The sample is poured into this vessel, which presses the edge of a filter membrane onto a flat glass seat. Heights are from its lower face.

- Hold 300 mL, marked from 100 mL in 50 mL steps, with some room above the top mark.
- Membrane 47 mm across, at least 10 cm² of it open. Below it, solid glass starts 20.3 mm from the axis.
- Match the seat's 57 mm flange.
- Two clamp prongs, 48.4 mm apart, press at 8 mm with 39 N in total, in line with the axis. The clamp's slot ends in a half round of the same width.
- The rim takes a soft snap-on lid of 83.2 mm bore, whose catches reach in to a radius of 40.8 mm, centred 4.6 mm below the rim.
- Rim no higher than 165 mm.
- Water, ethanol, solvents; autoclave at 121 °C.
- Yearly need: 5,000.

A straight tube with the filter's 38 mm bore would have to be 265 mm tall for 300 mL. This funnel therefore opens above a short throat to a 74 mm bore. Each 50 mL takes 11.6 mm, the top mark lies at 90 mm and the rim at 118.5 mm.

It is borosilicate, necked and flanged from tube on a glass lathe, so the shoulder has generous radii. No vacuum acts on it, and the wall is 2.5 mm.

The flange is 57 mm across and 8 mm thick, with its face ground and lapped. The 38 mm bore leaves 11.3 cm² open. Its edge is rounded to 1 mm, so no sharp glass cuts the membrane. The throat is 46 mm across outside, 1.2 mm a side clear of the clamp's slot, which centres it.

The lip is 83 mm across, with a sloping underside for the lid's catches. The scale is enamel on an unbroken wall.

The model, in build123d:

```python
"""Funnel."""

from build123d import *

LEAD_IN = 1
FLANGE_R = 28.5
FUNNEL_R, FUNNEL_H, FUNNEL_WALL = 39.5, 118.5, 2.5
FUNNEL_FLANGE, THROAT_BLEND = 8, 1.2
THROAT_R, THROAT_Z, SHOULDER_Z, SHOULDER_R = 23, 20.5, 30.5, 9
OPEN_R, OPEN_EDGE = 19, 1  # open part of a filter 47: 11.3 cm2; its edge is glazed round
LIP_R, LIP_H = 41.5, 4
FUNNEL_TICKS = {100: 43.6, 150: 55.2, 200: 66.8, 250: 78.4, 300: 90}
FUNNEL_SCALE_AT, FUNNEL_TICK_ARC, FUNNEL_HALF_TICK_ARC = -75, 33, 22
TICK_R, SPINE_R, TICK_H = 0.5, 0.6, 0.25  # fired enamel on an unbroken wall, drawn thicker than it is printed


def outline(points, plane=Plane.XY):
    """A face through points (u, v); a third number rounds that corner."""
    with BuildSketch() as sketch:
        Polygon(*(p[:2] for p in points), align=None)
        for u, v, radius in (p for p in points if len(p) > 2):
            fillet(sketch.vertices().sort_by_distance((u, v, 0))[0], radius)
    return plane * sketch.face()


def turned(profile):
    with BuildPart() as part:
        revolve(outline(profile, Plane.XZ), Axis.Z)
    return part.part


def radius_at(profile, z):
    return max(p.X for edge in outline(profile).edges() for p in edge.find_intersection_points(Axis((0, z, 0), (1, 0, 0))))


def tick(profile, z, start, arc):
    """An enamel line of a scale, over an arc of the wall."""
    r = radius_at(profile, z)
    with BuildPart() as line:
        with BuildSketch(Plane.XZ.rotated((0, 0, start))):
            with Locations((r + TICK_H - TICK_R, z)):
                Circle(TICK_R)
        revolve(axis=Axis.Z, revolution_arc=arc)
    return line.part


def funnel_profiles(stock=0):
    """The funnel's outside and its room; stock is left on the face for grinding."""
    bore, lip_z = FUNNEL_R - FUNNEL_WALL, FUNNEL_H - LIP_H
    outer = [(0, -stock), (FLANGE_R, -stock, 0.5), (FLANGE_R, FUNNEL_FLANGE, 0.8), (THROAT_R, FUNNEL_FLANGE, THROAT_BLEND),
             (THROAT_R, THROAT_Z, 5), (FUNNEL_R, SHOULDER_Z, SHOULDER_R), (FUNNEL_R, lip_z - 1, 2), (LIP_R, lip_z + 1, 1.5),
             (LIP_R, FUNNEL_H, 1.5), (0, FUNNEL_H)]
    room = [(0, -1), (THROAT_R, -1), (THROAT_R, -stock), (OPEN_R, -stock, OPEN_EDGE), (OPEN_R, THROAT_Z + 1, 8),
            (bore, SHOULDER_Z + 2, SHOULDER_R - FUNNEL_WALL), (bore, FUNNEL_H - LEAD_IN, LEAD_IN),
            (bore + 2 * LEAD_IN, FUNNEL_H + LEAD_IN), (0, FUNNEL_H + LEAD_IN)]
    return outer, room


outer, room = funnel_profiles()
with BuildPart() as funnel:
    add(turned(outer))
    add(turned(room), mode=Mode.SUBTRACT)
    for ml, z in FUNNEL_TICKS.items():
        add(tick(outer, z, FUNNEL_SCALE_AT, FUNNEL_HALF_TICK_ARC if ml % 100 else FUNNEL_TICK_ARC))
    low, high = FUNNEL_TICKS[100] - SPINE_R, FUNNEL_TICKS[300] + SPINE_R
    with Locations((0, 0, (low + high) / 2)), PolarLocations(FUNNEL_R + TICK_H - TICK_R, 1, FUNNEL_SCALE_AT):
        Cylinder(SPINE_R, high - low, rotation=(0, 0, 180))

result = funnel.part
```
